The AUV's hull sections meet at three joints, and I need the pieces that pull each pair of end flanges together, two pieces to a joint: 72 a year.

Take the joint plane and hull axis as datum. Back to back, the flanges are 20 mm wide at their rim, radius 156.5. Their outer flanks slope at 15° and widen down to a neck of radius 150. Beyond them, walls rise at ±20.5 mm. A bought steel band, 28 mm wide and 0.8 thick, goes round your pieces and is tightened by one bolt; its outside must lie at radius 162. When the flooded vehicle is lifted, the worst joint bends with 1.8 kN m. Everything lives in sea water and is undone on deck.

A wedge section turns the band's squeeze into an axial pull, so each shell is a V channel with 15° flanks to match the flanges. It is the same all along its length, so I have it extruded in 6063, bent while soft, then aged to T6 and anodised. A year's shells take only about 35 m.

The channel is 40 mm wide, which leaves 0.5 mm to each wall. Its floor clears the flange rims by 0.5 mm and its lips clear the neck by 1 mm, so only the flanks bear. Each shell spans 176°. The 11 mm gaps between the ends let the band draw the wedge home before the ends touch.

Hull bending puts 1.8 × 10⁶ / (π × 153²) = 24 N/mm on a flank. About 5.3 mm off the middle of the 4.2 mm floor, that makes roughly 50 MPa, low for 6063-T6.

CAD program (CadQuery, mm):

```python
"""Clamp shell."""

import math
import cadquery as cq

HULL_R = 162
FLANGE_R, FLANGE_T, NECK_R, FLANK_ANGLE = 156.5, 10, 150, 15
CLAMP_W, CLAMP_ARC = 40, 176
BAND_T = 0.8
BAND_R = HULL_R - BAND_T


def flank(r):
    """Half the width of the clamp's V at a radius."""
    return FLANGE_T + (FLANGE_R - r) * math.tan(math.radians(FLANK_ANGLE))


CLAMP_LIP_R, CLAMP_FLOOR_R = NECK_R + 1, FLANGE_R + 0.5
CLAMP_HALF = [
    (CLAMP_W / 2, BAND_R),
    (CLAMP_W / 2, CLAMP_LIP_R),
    (flank(CLAMP_LIP_R) + 0.03, CLAMP_LIP_R),
    (flank(CLAMP_FLOOR_R) + 0.03, CLAMP_FLOOR_R),
]
CLAMP_SECTION = CLAMP_HALF + [(-x, r) for x, r in reversed(CLAMP_HALF)]

shell = (
    cq.Workplane("XY")
    .polyline(CLAMP_SECTION)
    .close()
    .revolve(CLAMP_ARC, (0, 0, 0), (1, 0, 0))
)

result = shell
```
